A trolley shelf hangs on its legs by wedges. Each wedge is a split sleeve between leg and shelf ring, and you are designing one half. To save tooling, two copies of the same piece must make the pair.

Heights are from the ring's top. The ring's bore is 28.4 mm there and widens downward at 1.5 degrees a side over 40 mm. The leg is 25.4 mm across, with a round groove of 1.5 mm radius, 0.4 mm deep, centred 14 mm down. The sleeve must locate in that groove.

Before the ring comes down, the pair has to stay on the leg by itself, and staff must be able to part it by hand. Once loaded, all the squeeze must reach the leg. Keep the height under 50 mm.

A corner carries 173 N down and up to 85 Nm from pushing. The place is damp and wiped with detergent. We use 96,000 halves a year.

At 96,000 a year with spring clips built in, this is an injection moulding, in ABS. It parts on the split face, and two slides form the clips.

The outside follows the ring's taper, 0.04 mm larger on the diameter so that it seats tight. The wall grows from 1.5 mm at the top to 2.6 mm at the bottom. The height is 43 mm, so the ring can settle a little without running off the end.

A rib 0.35 mm high rests on the groove's lower edge and stays off its floor, so the bore grips the leg. Each half stops 0.3 mm short of the centre plane. The resulting 0.6 mm gap keeps the halves from meeting and taking the squeeze themselves.

One edge has two barbed hooks, the other a notch with two lips, so a copy turned round clips on. Each hook is 2 mm thick and bends 0.45 mm over 11 mm, a strain of 1.1%. The barbs' backs slope at 45 degrees, so the pair can be pulled apart by hand.

The model, in FreeCAD:

```python
"""Sleeve half. Lies on the +y side of the leg; the other half is the same piece, turned round."""

import FreeCAD as App
import Part
from FreeCAD import Vector
from math import radians, sqrt, tan

TUBE_D = 25.4
GROOVE_R, GROOVE_DEPTH = 1.5, 0.4  # the leg's groove, round and shallow
TAPER = 1.5  # degrees a side, self-locking
COLLAR_BORE = 28.4  # at the narrow end
SLEEVE_H = 43
SLEEVE_DRAFT = 1  # on its two ends
SLEEVE_GAP = 0.6  # the halves never meet, so that the collar squeezes them on the leg
SLEEVE_TIGHT = 0.04  # on the diameter, once the collar is tapped home
RIB_DROP, RIB_R, RIB_H = 14, 1.4, 0.35  # stays off the groove's floor, so that the bore grips
HOOK_T, HOOK_SLOT, HOOK_ROOT, HOOK_PLAY = 2, 1.5, 8, 0.1  # two spring hooks clip each half to its mate
BARB_AT, BARB_H, BARB_LAND = 1.7, 0.55, 0.3  # its back slopes at 45 degrees, so that a thumb parts the halves
LEAD_L, LEAD_ANGLE = 1.8, 25  # the barb's lead-in
HOOK_SIDE = HOOK_SLOT / 2 + HOOK_T
HOOK_L = BARB_AT + BARB_H + BARB_LAND + LEAD_L  # past the leg's centre


def taper_r(z):
    """Radius of the collar's bore at height z."""
    return COLLAR_BORE / 2 - z * tan(radians(TAPER))


def half_chord(r, depth):
    """Half the width of a round groove or rib."""
    return sqrt(depth * (2 * r - depth))


def outline(points, middle=0):
    """Face at x = 0 through (y, z) points, with z counted from the height middle."""
    corners = [Vector(0, y, middle + z) for y, z in points]
    return Part.Face(Part.makePolygon(corners + corners[:1]))


def sleeve_cone():
    """The sleeve's outside, with its ends drafted toward +y."""
    wide, narrow = taper_r(-SLEEVE_H) + SLEEVE_TIGHT / 2, taper_r(0) + SLEEVE_TIGHT / 2
    cone = outline([(0, -SLEEVE_H), (-wide, -SLEEVE_H), (-narrow, 0), (0, 0)]).revolve(
        Vector(0, 0, 0), Vector(0, 0, 1), 360
    )
    drop = TUBE_D * tan(radians(SLEEVE_DRAFT))
    ends = outline(
        [(-TUBE_D, drop), (TUBE_D, -drop), (TUBE_D, drop - SLEEVE_H), (-TUBE_D, -drop - SLEEVE_H)]
    ).extrude(Vector(2 * TUBE_D, 0, 0))
    ends.translate(Vector(-TUBE_D, 0, 0))
    return cone.common(ends)


bore, crest = TUBE_D / 2, HOOK_SIDE + BARB_H
middle = -SLEEVE_H / 2
rib_half = half_chord(RIB_R, RIB_H)
rib_z = -RIB_DROP - half_chord(GROOVE_R, GROOVE_DEPTH) + rib_half  # on the groove's lower edge

# the bore and its rib
rib_low, rib_high = Vector(bore, 0, rib_z - rib_half), Vector(bore, 0, rib_z + rib_half)
rib = Part.Arc(rib_low, Vector(bore - RIB_H, 0, rib_z), rib_high).toShape()
sides = Part.makePolygon([
    rib_high,
    Vector(bore, 0, 1.5 * SLEEVE_H),
    Vector(0, 0, 1.5 * SLEEVE_H),
    Vector(0, 0, -1.5 * SLEEVE_H),
    Vector(bore, 0, -1.5 * SLEEVE_H),
    rib_low,
])
core = Part.Face(Part.Wire([rib] + sides.Edges)).revolve(Vector(0, 0, 0), Vector(0, 0, 1), 360)

# the mate's side goes, but for a flat-faced strip under the hooks
mate_y = SLEEVE_GAP / 2 - TUBE_D
mate_side = Part.makeBox(2 * bore, TUBE_D, 3 * SLEEVE_H, Vector(-bore, mate_y, -1.5 * SLEEVE_H))

# one edge: two barbed hooks between three slots
hook = [(SLEEVE_GAP, HOOK_SLOT / 2), (SLEEVE_GAP, HOOK_SIDE), (-BARB_AT, HOOK_SIDE), (-BARB_AT - BARB_H, crest),
        (LEAD_L - HOOK_L, crest), (-HOOK_L, crest - LEAD_L * tan(radians(LEAD_ANGLE))), (-HOOK_L, HOOK_SLOT / 2)]
hooks = [
    outline(points, middle).extrude(Vector(TUBE_D, 0, 0))
    for points in (hook, [(y, -z) for y, z in reversed(hook)])
]
slots = []
for i in (-1, 0, 1):
    z = middle + i * (HOOK_T + HOOK_SLOT)
    low, high = z - HOOK_SLOT / 2, z + HOOK_SLOT / 2
    root_low, root_high = Vector(0, HOOK_ROOT, low), Vector(0, HOOK_ROOT, high)
    root = Part.Arc(root_low, Vector(0, HOOK_ROOT + HOOK_SLOT / 2, z), root_high).toShape()
    sides = Part.makePolygon([root_high, Vector(0, 0, high), Vector(0, 0, low), root_low])
    slots.append(Part.Face(Part.Wire([root] + sides.Edges)).extrude(Vector(TUBE_D, 0, 0)))
hook_edge = Part.makeBox(TUBE_D, TUBE_D, 2 * SLEEVE_H, Vector(0, mate_y, middle - SLEEVE_H))
hook_edge = hook_edge.fuse(slots).cut(hooks)

# the other edge: a notch with two lips for the mate's barbs
lip = [(0, HOOK_SIDE + HOOK_PLAY), (BARB_AT + HOOK_PLAY, HOOK_SIDE + HOOK_PLAY),
       (BARB_AT + BARB_H + HOOK_PLAY, crest + HOOK_PLAY), (HOOK_L + SLEEVE_GAP + HOOK_PLAY, crest + HOOK_PLAY)]
notch = outline([(y, -z) for y, z in lip] + lip[::-1], middle).extrude(Vector(-TUBE_D, 0, 0))
notch_corners = [
    e for e in notch.Edges
    if e.BoundBox.XLength > 1 and e.BoundBox.YMin > notch.BoundBox.YMax - 0.01
]
notch = notch.makeFillet(HOOK_SLOT / 2, notch_corners)
notch_edge = Part.makeBox(TUBE_D, TUBE_D, 2 * SLEEVE_H, Vector(-TUBE_D, mate_y, middle - SLEEVE_H)).fuse(notch)

result = sleeve_cone().cut(core).cut(mate_side).cut(hook_edge).cut(notch_edge).removeSplitter()
Part.show(result)
```
